This is one side of a cradle that holds a 26 mm camera and its tilt servo under a model aeroplane. From the tilt axis, forward as negative x, the servo's 11.6 mm collar passes through the part on the axis, with a 5.6 mm gear cover at x = −6.3. The camera is held by an M2 screw at (−0.6, −21), and its wide-angle lens reaches x = −28.6. A level plate above the camera joins by tabs of 2.8 × 2.4 mm, 4.6 mm to each side of an M2 screw at (−16.9, 10.4). An upright one behind it joins by like tabs above and below an M2 screw at (4.9, −19.4). The cradle tilts from 5° up to 90° down, under a fixed plate whose underside is 16.8 mm above the axis from x = −10.3 to 5.7. A 15 g camera, 3 g pulls and 1.2 N of drag load it. Needed: 300 a year.

Most of this plate is decided by what it must miss. Every edge stays behind the lens front: the foremost is at x = −24.8, and the front slopes back to about x = −14.5 at lens height, out of a wide view. At the top the plate ends at x = −8.7. That corner lies 16.1 mm from the axis before rounding, so it passes under the fixed plate at any tilt.

It is laser cut from 2.4 mm ABS, since loads of a newton or so ask little and the outline costs nothing extra to cut.

An 11.9 mm bore seats the servo's collar and steadies the output end. A lobe of 8.2 mm radius leaves 2.2 mm of wall round it, and a 6.6 mm hole that runs into the bore clears the gear cover.

Slots with 0.2 mm play take the tabs, with M2 clearance holes between them. The rear slots keep 1.5 mm of sheet behind them, and about 1.2 mm at the upper one's rounded corner. Below the lobe, a notch opens the rear edge.

CAD program (build123d, mm):

```python
"""Far cradle plate, drawn flat: the origin is on the tilt axis, and heights (z in the names) run along y."""

from build123d import *

SHEET = 2.4  # 3/32 inch haircell ABS
PLAY = 0.2  # of a tab in its slot
TAB = 2.8
TAB_PITCH = 9.2
M2_CLEAR = 2.2
COLLAR = 11.6
GEAR_COVER = 5.6
GEAR_X = -6.3
WINDOW_PLAY = 0.5
TIP = 3.7  # half the height of the outline's end at the tilt axis, which the lobe covers
CRADLE_FRONT, CRADLE_REAR, CRADLE_TOP, CRADLE_BOTTOM = -24.8, 7.7, 13.6, -35.3
CRADLE_NECK, NOTCH_FRONT, NOTCH_FLOOR = -8.7, -1.9, -11.7
CRADLE_OUTLINE = [  # x, z, radius
    (CRADLE_FRONT, CRADLE_TOP, 2), (CRADLE_FRONT, -6, 2), (-4.7, CRADLE_BOTTOM, 1.5), (3.9, CRADLE_BOTTOM, 1),
    (CRADLE_REAR, -25.5, 3), (CRADLE_REAR, NOTCH_FLOOR, 2.5), (NOTCH_FRONT, NOTCH_FLOOR, 4.5), (NOTCH_FRONT, -TIP, 1.5),
    (0, -TIP, 0), (0, TIP, 0), (-4.5, TIP, 2), (CRADLE_NECK, 9.3, 2), (CRADLE_NECK, CRADLE_TOP, 2)]
COLLAR_SEAT, COLLAR_LOBE = COLLAR + 0.3, 8.2  # the far plate's bore for the servo's collar, and its radius round it
TOP_X = -16.9
TOP_Z = 10.4
BACK_X = 4.9
BACK_Z = -19.4
CAMERA_X = -0.6
CAMERA_Z = -21


def rounded(corners):
    """A polygon through (x, y, radius) corners."""
    with BuildSketch() as shape:
        points = [c[:2] for c in corners]
        turning = sum(a[0] * b[1] - a[1] * b[0] for a, b in zip(points, points[1:] + points[:1]))
        Polygon(*(points if turning > 0 else points[::-1]), align=None)
        for x, y, radius in corners:
            if radius:
                fillet(shape.vertices().sort_by_distance((x, y, 0))[0], radius)
    return shape.sketch


def slot(width, plies=1):
    """The slot for a tab of that width, along x."""
    with BuildSketch() as shape:
        Rectangle(width + PLAY, plies * SHEET + PLAY)
    return shape.sketch


def joint_holes(pitch=TAB_PITCH):
    """A side plate's share of a joint along x: two slots and the screw's hole."""
    with BuildSketch() as shape:
        Circle(M2_CLEAR / 2)
        with GridLocations(pitch, 0, 2, 1):
            add(slot(TAB))
    return shape.sketch


def cradle_side(lobe):
    with BuildSketch() as shape:
        add(rounded(CRADLE_OUTLINE))
        Circle(lobe)
        with Locations((TOP_X, TOP_Z)):
            add(joint_holes(), mode=Mode.SUBTRACT)
        with Locations(Location((BACK_X, BACK_Z), 90)):
            add(joint_holes(), mode=Mode.SUBTRACT)
        with Locations((CAMERA_X, CAMERA_Z)):
            Circle(M2_CLEAR / 2, mode=Mode.SUBTRACT)
    return shape.sketch


with BuildPart() as part:
    with BuildSketch():
        add(cradle_side(COLLAR_LOBE))
        Circle(COLLAR_SEAT / 2, mode=Mode.SUBTRACT)  # seats the tilt servo's collar
        with Locations((GEAR_X, 0)):
            Circle((GEAR_COVER + 2 * WINDOW_PLAY) / 2, mode=Mode.SUBTRACT)
    extrude(amount=SHEET)

result = part.part
```
